- Front housing of a suction pool cleaner: a bell over the mouth, and the head's front half round a valve 34.4 mm wide, or 54.4 mm over the foam pads on its sides.
- Datum: floor under the bell's centre; x toward the hose, z up.
- Rear shell: 2.5 mm wall, meeting on a plane through (56.4, 0, 106.5), square to an axis that rises 20° toward the hose. Its top edge leaves a 1.15 mm outer skin for 2.9 mm.
- Baffle plate: 188.4 mm disc at z = 12 to 14. Four 3.5 x 13 mm screws on a 164 mm circle, every 90° from 45°; their wells end at z = 18.
- Soft rim: bore 195.8 mm. It hooks under a 208 mm edge at z = 7.5 to 10, and is notched at 0° and ±149°. Water enters at 0° and ±86°, 34 mm wide.
- Each flank: a 7.8 mm valve boss 12 mm ahead of the seam; a cheek's 3 mm pegs 7 and 56 mm ahead, the first 12 mm above the axis.
- 1.1 kPa suction, chlorine, sun.
- 30,000 a year.

The shell has to cement to its neighbours and stand sun, so it is UV-stabilised ABS, injection moulded with 2.5 mm walls.

The bell narrows from 98 mm radius at the foot to 52.5 mm at 61 mm height, where it blends into the head. A 2.5 mm flange carries the rim. Three tabs above it enter the rim's notches, so the rim can't turn or ride up. The flange is open under each tab, because the mould's core must rise there to form its underside. It is also cut away at the three water entries.

Along the top of the seam a lip, half the wall thick, slides under the rear shell's skin and gives the cement a lap. Four bosses reach down to z = 18 for the screws.

Each flank has a slot 8.2 mm wide, open to the seam, so the shell slides over the valve's bosses. A small slide on each side of the mould forms the slot and the peg holes.

CAD program (CadQuery, mm):

```python
"""Foot shell."""

import math
import cadquery as cq

WALL = 2.5
DRAFT = 1
# The frame of the two tubes that lead to the hose, parallel to the sloping axis: u along it from above the bell's centre, y across, v square to both
SLOPE, AXIS_Z = 20, 86
AXIS = cq.Location((0, 0, AXIS_Z), (0, 1, 0), -SLOPE)
SEAM_U = 60
LAP, LAP_END_X = 2.9, 46  # the foot shell's lip along the top of the seam
CREASE = [(-62, 15, 17), (-51, 59, 16), (-44, 79, 15), (-35, 96, 13), (-22, 115, 10), (-7, 132, 7), (7, 144, 4), (23, 150, 3),
          (42, 152, 2.5), (80, 151, 2.5), (130, 150, 2.5), (185, 148, 2.5)]  # x, z, crown between the creases
CREASE_Y, CREASE_R = 33, 2.5
TONGUE_AT, TONGUE_L, TONGUE_W, TONGUE_H, TONGUE_EDGE = 103, 39, 23, 3.2, (0.34, 0.28)  # raised panel on the front, measured along the crease
FLANK = [(-100, 35), (-30, 36), (40, 35), (120, 32), (200, 28)]  # x, half width at FLANK_Z
FLANK_Z, FLANK_TOP, FLANK_LEAN = 27, 177, 4
KEEL = [(0, -56), (12, -54.5), (22, -50), (30, -43), (35, -35), (40, -22)]  # y, v of the underside at the seam
KEEL_Y = KEEL[-1][0]
NECK_DRAFT = 1.5
OVAL_V = 0
CHEEK = [(26, 76, 27.5), (33, 73, 25), (37, 68, 22.5), (39.5, 59, 20), (41, 46, 17.5)]  # y, half length, half height
OVAL_Y = 39.7
CHEEK_PEGS = [(4, 0), (53, 12)]
PEG_D = 3
SLOT_W = 8.2
SIDE_SCREW_U = 12  # from the seam to the valve's screw boss
BELL = [(7.5, 98, 0), (15, 97, 0), (24, 93.5, 0), (33, 86, -1), (43, 74, -4), (53, 62, -8), (61, 52.5, -10)]  # z, radius, centre x
LEDGE_R, LEDGE_RISE, LEDGE_BLEND, NECK_BLEND = 20, 3, 6, 5
FOOT_Z = BELL[0][0]
FLANGE_R, FLANGE_T = 104, 2.5  # under the rim
WAY_W, WAY_H = 34, FOOT_Z + FLANGE_T  # the way for dirt from each arch of the rim to the mouth
TABS, TAB_Z, TAB_T, TAB_R = [(0, 24), (149, 14), (211, 14)], 11.5, 2.2, 104  # angle from +x, width; they key the rim and hold it down
BOSS_PCD, BOSS_D, BOSS_Z = 164, 7.5, 18
SCREW_L = 13
PILOT_D = 2.8
SIDE_ARCH = (86, 18, WAY_H, 2.5)
LEAD_ARCH = (0, 14, 8, 5)  # it scoops up what lies in the cleaner's path
BAFFLE_R = 94.2


def lean(depth, angle=DRAFT):
    return depth * math.tan(math.radians(angle))


def polar(r, angle):
    return r * math.cos(math.radians(angle)), r * math.sin(math.radians(angle))


def ease(t):
    t = min(max(t, 0), 1)
    return t * t * (3 - 2 * t)


def beyond(u):
    """All that lies further up the tubes than u."""
    return cq.Workplane(obj=cq.Solid.makeBox(400, 400, 400, cq.Vector(u, -200, -200)).moved(AXIS))


def brow(inset):
    """All that lies behind the head's crowned front and under its top."""
    crease = cq.Edge.makeSpline([cq.Vector(x, crown, z) for x, z, crown in CREASE])
    length = crease.Length()
    steps, grid = round(length / 4), []
    for i in range(steps + 1):
        at, way = crease.positionAt(i / steps), crease.tangentAt(i / steps)
        out, along = cq.Vector(-way.z, 0, way.x).normalized(), (length * i / steps - TONGUE_AT) / TONGUE_L
        edge = TONGUE_EDGE[1] + (TONGUE_EDGE[0] - TONGUE_EDGE[1]) * min(min(along, 0) ** 2, 1) + 0.06 * inset
        panel = lambda y: TONGUE_H * ease((1 - math.hypot(min(along, 0), y / TONGUE_W)) / edge) * ease(0.9 - along)
        grid.append([cq.Vector(at.x, y, at.z) + out * (at.y * (1 - (y / CREASE_Y) ** 2) + panel(y)) for y in range(-42, 43, 2)])
    normal = lambda i, j: (grid[i + 1][j] - grid[i - 1][j]).cross(grid[i][j + 1] - grid[i][j - 1]).normalized()
    skin = cq.Face.makeSplineApprox([[grid[i][j] - normal(i, j) * inset for j in range(1, len(grid[0]) - 1)] for i in range(1, steps)], tol=0.05)
    return cq.Workplane(obj=cq.Solid.extrudeLinear(skin, cq.Vector(180, 0, -180)))


def flanks(inset):
    outlines = []
    for z, less in ((FLANK_Z, inset), (FLANK_TOP, inset + FLANK_LEAN)):
        far = [(x, y - less) for x, y in FLANK]
        near = [(x, -y) for x, y in reversed(far)]
        outlines.append(cq.Workplane("XY", origin=(0, 0, z - inset)).spline(far).lineTo(*near[0]).spline(near).close().val())
    return cq.Workplane(obj=cq.Solid.makeLoft(outlines, True))


def keel(inset, angle):
    """The head's rounded underside at the seam, run down as the neck at an angle to the tubes."""
    way = cq.Vector(polar(1, angle)[0], 0, polar(1, angle)[1])
    rows = [(-y, v) for y, v in KEEL[:0:-1]] + KEEL
    slopes = [(b[1] - a[1]) / (b[0] - a[0]) for a, b in zip(rows[:1] + rows, rows[1:] + rows[-1:])]
    outline = (
        cq.Workplane("YZ", origin=(SEAM_U, 0, 0))
        .spline([(y, v + inset * math.hypot(1 / way.x, slope)) for (y, v), slope in zip(rows, slopes)])
        .lineTo(KEEL_Y, 600)
        .lineTo(-KEEL_Y, 600)
        .close()
        .val()
    )
    face = cq.Face.makeFromWires(outline)
    up, down = (cq.Solid.extrudeLinear(face, way * reach) for reach in (700, -700))
    return up.fuse(down).clean()


def creases(part):
    """The edges round the head's two flat sides."""
    return part.faces().filter(lambda f: abs(f.normalAt().y) > 0.98 and f.Area() > 2000).edges()


def nose(inset):
    """The head ahead of the seam, and its neck."""
    body = brow(inset).intersect(flanks(inset)).intersect(keel(inset, 90 - SLOPE + NECK_DRAFT).moved(AXIS))
    if inset < CREASE_R:
        body = creases(body).filter(lambda e: e.Center().z > FLANK_Z + 20).fillet(CREASE_R - inset)
    return body


def behind_lip():
    """All that lies behind the seam, but for the foot shell's lip along its top, which runs out on each flank."""
    lip_end = cq.Plane(origin=(LAP_END_X, 0, CREASE[-1][1]), xDir=(0, 1, 0), normal=(1, 0, lean(1)))
    zone = beyond(SEAM_U).cut(beyond(SEAM_U + LAP)).cut(cq.Workplane(lip_end).rect(1000, 1000).extrude(500))
    return beyond(SEAM_U).cut(zone)


def bell(inset):
    rows = [(z, x - r, x + r) for z, r, x in BELL]
    rings = []
    for k, (z, front, back) in enumerate(rows):
        a, b = rows[max(k - 1, 0)], rows[min(k + 1, len(rows) - 1)]
        front, back = (x + s * inset * math.hypot(1, (b[i] - a[i]) / (b[0] - a[0])) for x, s, i in ((front, 1, 1), (back, -1, 2)))
        if k == len(rows) - 1:
            front, back, z = front + inset * (b[1] - a[1]) / (a[0] - b[0]), back + inset * (b[2] - a[2]) / (a[0] - b[0]), z - inset
        rings.append(cq.Wire.makeCircle((back - front) / 2, cq.Vector((front + back) / 2, 0, z), cq.Vector(0, 0, 1)))
    ledge = cq.Solid.makeCone((back - front) / 2, LEDGE_R, LEDGE_RISE, cq.Vector((front + back) / 2, 0, z))
    return (
        cq.Workplane(obj=cq.Solid.makeLoft(rings))
        .union(ledge)
        .edges()
        .filter(lambda e: abs(e.Center().z - z) < 0.01)
        .fillet(LEDGE_BLEND - inset)
    )


def tabs(z, height, less=0):
    body = cq.Workplane("XY")
    for angle, width in TABS:
        tab = (
            cq.Workplane("XY", origin=(0, 0, z))
            .polyline([(BAFFLE_R, -width / 2 - 2 - less), (TAB_R + less, -width / 2 - less), (TAB_R + less, width / 2 + less), (BAFFLE_R, width / 2 + 2 + less)])
            .close()
            .extrude(height)
        )
        body = body.union(tab.rotate((0, 0, 0), (0, 0, 1), angle))
    return body


def tab_windows():
    """Gaps in the flange: under the tabs, where the mould's core rises, and behind the rim's arches, where they run on through the bell's edge."""
    height = TAB_Z - FOOT_Z
    body = tabs(FOOT_Z, height, 0.3).cut(
        cq.Workplane(obj=cq.Solid.makeCone(BELL[1][1], BELL[1][1] + lean(height), height, cq.Vector(0, 0, FOOT_Z)))
    )
    way = (
        cq.Workplane("XY")
        .box(2 * (FLANGE_R + 1 - BELL[0][1]), WAY_W, FLANGE_T, centered=(True, True, False))
        .translate((BELL[0][1], 0, FOOT_Z))
    )
    for angle in (LEAD_ARCH[0], SIDE_ARCH[0], -SIDE_ARCH[0]):
        body = body.union(way.rotate((0, 0, 0), (0, 0, 1), angle))
    return body


def foot_skin():
    head = nose(0).cut(beyond(SEAM_U)).union(nose(WALL / 2)).cut(behind_lip())
    base = bell(0)

    def joint(edge):
        """Whether the edge lies where the neck meets the bell."""
        middle = cq.Vertex.makeVertex(*edge.positionAt(0.5).toTuple())
        return all(middle.distance(part.val()) < 0.01 for part in (base, head))

    return (
        base.union(head)
        .edges()
        .filter(joint)
        .fillet(NECK_BLEND)
        .union(cq.Workplane("XY", origin=(0, 0, FOOT_Z)).circle(FLANGE_R).extrude(FLANGE_T))
        .cut(tab_windows())
        .union(tabs(TAB_Z, TAB_T))
    )


BOSSES = [polar(BOSS_PCD / 2, angle) for angle in (45, 135, 225, 315)]


def foot_room():
    boss = cq.Solid.makeCone(BOSS_D / 2, BOSS_D / 2 + lean(35), 35)
    pilot = cq.Solid.makeCone(PILOT_D / 2, PILOT_D / 2 - lean(SCREW_L, 0.5), SCREW_L)
    places = cq.Workplane("XY", origin=(0, 0, BOSS_Z)).pushPoints(BOSSES)
    return (
        nose(WALL)
        .cut(behind_lip())
        .union(bell(WALL))
        .cut(places.eachpoint(lambda loc: boss.moved(loc)))  # screw bosses
        .union(places.eachpoint(lambda loc: pilot.moved(loc)))  # pilots, cored up to the wall
    )


def flank_holes(out):
    """A slot for the valve's screw boss and a hole for each of the cheek's pegs, through the far flank."""
    side = cq.Plane(AXIS * cq.Location((0, CHEEK[0][0], 0), (1, 0, 0), 90))  # looks toward -y, with u and v as its axes
    return (
        cq.Workplane(side)
        .pushPoints([(SEAM_U, OVAL_V)])
        .slot2D(2 * SIDE_SCREW_U + SLOT_W, SLOT_W)
        .pushPoints(CHEEK_PEGS)
        .circle(PEG_D / 2)
        .extrude(CHEEK[0][0] - out)
    )


holes = flank_holes(OVAL_Y)
shell = foot_skin().cut(foot_room()).cut(holes).cut(holes.mirror("XZ"))

result = shell
```
